A cemented doublet of 30.95 mm diameter and 9.4 mm centre thickness has to be held, centred and removable, at the front of a camera barrel 43.92 mm across. Taking the barrel's front face as datum, the convex outer face (radius 31.5 mm, clear over 28.5 mm) has its vertex 4.6 mm ahead, the flat rim of the back lies 7.8 mm behind, and an M32 × 0.5 ring 2.2 mm high presses on that rim; the barrel offers an M42 × 0.5 socket 6 mm deep, then a 35.5 mm bore from 8.4 mm, and an iris begins at 10.4 mm. It also takes an M39 × 0.5 cap in front, may stand 9 mm ahead of the datum, must not throw stray light, and is screwed in by hand; 1,000 a year, from -10 to +40 °C.

The doublet must sit square and central, so its seat and bore are turned together in free-cutting brass tube, then blackened.

The glass touches only the 28.5 mm edge of the seat, which falls away outside it. The 31 mm bore leaves 0.05 mm of play: at most 0.025 mm off centre, and still free when the brass shrinks in the cold. The bore stops 0.8 mm short of the glass's back, so the retaining ring bears on glass alone.

The rim is flush with the barrel and 5.7 mm high, which puts the glass vertex 1.1 mm below its face. The M42 spigot is 4.2 mm long, so the shoulder seats before the socket bottoms. Behind it the 34 mm nose clears the 35.5 mm bore and ends 0.36 mm short of the iris.

Four fine steps behind the cap thread break up stray light. The front edge has 236 nicks, 0.5 mm deep, for grip.

The model, in CadQuery:

```python
"""Front cell. z = 0 is its front face and z runs inward; the barrel's front face, the brief's datum, lies at z = 5.7."""

import math
import cadquery as cq

TUBE_D = 44  # bore of the ring that turns on the barrel and sets the iris
RUN = 0.08  # play of that ring, taken off the barrel
EDGE = 0.15  # broken edges
LEAD = 0.3  # chamfer where a thread or a fit begins
FINE = 0.5  # pitch of the fine threads
RELIEF_W = 0.9  # groove at the end of a thread
RELIEF_IN, RELIEF_OUT = 0.3, 0.8  # its diameter: over an inside thread, under an outside one
BARREL_D = TUBE_D - RUN
BAND_H = 5.7  # front cell, flush with the barrel
CELL_THREAD, SPIGOT_L = 42, 4.2  # M42 x 0.5
NOSE_D = 34
MOUTH_THREAD, MOUTH_D, MOUTH_ROOT = 39, 38.5, 39.05  # filter thread M39 x 0.5, 6H
MOUTH_LEAD, MOUTH_DEEP = 0.4, 3.5
CONE_D, STEP_W, STEP_H = 37.6, 0.2, 0.08  # grooved cone against stray light
LIP_D = 29.4
CLEAR_D, CLEAR_H = 28.5, 0.4  # the glass bears at its clear diameter
SEAT_EASE = 0.05  # the seat falls away from the edge of the glass
NICKS, NICK_D, NICK_DEEP = 236, BARREL_D - EDGE, 0.5  # milled edge of the front cell
V_SLOPE = math.tan(math.radians(30))  # flank of threads and nicks
DOUBLET = dict(radii=(31.5, 17, 33.7), thick=(1.5, 7.9), steps=4, lip=3.9, seat=4.5)  # SF2, LF5: indices 1.648, 1.581
GLASS_BORE = 31
HOLLOW_D = 28  # the inner face is ground flat outside this
GLASS_PROUD = 0.8  # out of its bore, so that the ring bears on the glass alone
GLASS_THREAD, RING_H = 32, 2.2  # M32 x 0.5


def sag(radius, d):
    """Depth of a spherical face at the diameter d."""
    return radius - math.copysign(math.sqrt(radius**2 - d**2 / 4), radius)


def glass_back(group):
    """Depth in its cell of a group's flat back."""
    return group["seat"] - sag(group["radii"][0], CLEAR_D) + sum(group["thick"]) + sag(group["radii"][-1], HOLLOW_D)


def land(d, z0, z1, start=0, end=0):
    """(diameter, z) points of a turned cylinder with a chamfer at either end; a bore's chamfers are negative."""
    return [(d - 2 * start, z0)] * bool(start) + [(d, z0 + abs(start)), (d, z1 - abs(end))] + [(d - 2 * end, z1)] * bool(end)


def section(outside, inside):
    """Half section of a turned piece between its two outlines."""
    return cq.Workplane("XZ").polyline([(d / 2, z) for d, z in outside + inside[::-1]]).close()


def thread_groove(crest_d, root_d, pitch, bottom, top):
    """The turns of a right-hand 60 degree groove, from top down to bottom or just past it."""
    mouth = crest_d / 2 + math.copysign(pitch / 20, crest_d - root_d)
    flat, half = pitch / 16, pitch / 16 + abs(mouth - root_d / 2) * V_SLOPE
    turn = (
        cq.Workplane("XZ")
        .polyline([(root_d / 2, -flat), (mouth, -half), (mouth, half), (root_d / 2, flat)])
        .close()
        .sweep(cq.Wire.makeHelix(pitch, pitch, root_d / 2), isFrenet=True)
    )
    return [turn.translate((0, 0, top - pitch * (k + 1))) for k in range(math.ceil((top - bottom) / pitch))]


def cell_outside(rim_d, rim_h, group):
    return (
        land(rim_d, 0, rim_h, EDGE, EDGE / 2)
        + land(CELL_THREAD - RELIEF_OUT, rim_h, rim_h + RELIEF_W)
        + land(CELL_THREAD, rim_h + RELIEF_W, rim_h + SPIGOT_L, 0, LEAD)
        + land(NOSE_D, rim_h + SPIGOT_L, glass_back(group) + RING_H, 0, EDGE)
    )


def cell_mouth(group):
    """From the face down to the glass: filter thread, grooved cone, lip."""
    steps, count, clear_z = [], group["steps"], group["seat"] - CLEAR_H
    for k in range(count):
        steps += land(CONE_D - 2 * STEP_W * k, MOUTH_DEEP + STEP_H * k, MOUTH_DEEP + STEP_H * (k + 1))
    return (
        land(MOUTH_D, 0, MOUTH_DEEP - RELIEF_W, -MOUTH_LEAD)
        + land(MOUTH_THREAD + RELIEF_IN, MOUTH_DEEP - RELIEF_W, MOUTH_DEEP)
        + steps
        + [(CONE_D - 2 * STEP_W * count, MOUTH_DEEP + STEP_H * count)]
        + land(LIP_D, group["lip"], clear_z)
        + [(CLEAR_D, clear_z)]
    )


def cell_seat(group):
    """From the glass inward: a seat that touches it only at the inner edge, its bore, and the thread for the ring."""
    radius, step = group["radii"][0], glass_back(group) - GLASS_PROUD
    return (
        [(CLEAR_D, group["seat"])]
        + land(GLASS_BORE, group["seat"] + sag(radius, GLASS_BORE) - sag(radius, CLEAR_D) - SEAT_EASE, step)
        + land(GLASS_THREAD + RELIEF_IN, step, step + RELIEF_W)
        + land(GLASS_THREAD, step + RELIEF_W, glass_back(group) + RING_H, 0, -EDGE)
    )


def cell(rim_d, rim_h, group):
    half = section(cell_outside(rim_d, rim_h, group), cell_mouth(group) + cell_seat(group))
    body = half.revolve(360, (0, 0, 0), (0, 1, 0))
    for turn in thread_groove(MOUTH_D, MOUTH_ROOT, FINE, -FINE, MOUTH_DEEP - FINE):
        body = body.cut(turn)
    return body


front = cell(BARREL_D, BAND_H, DOUBLET)
nick = cq.Solid.makeCone(NICK_DEEP * V_SLOPE, 0, NICK_DEEP)
nicks = cq.Workplane("XY").polarArray(NICK_D / 2, 0, 360, NICKS).eachpoint(lambda loc: nick.moved(loc))

result = front.cut(nicks)
```
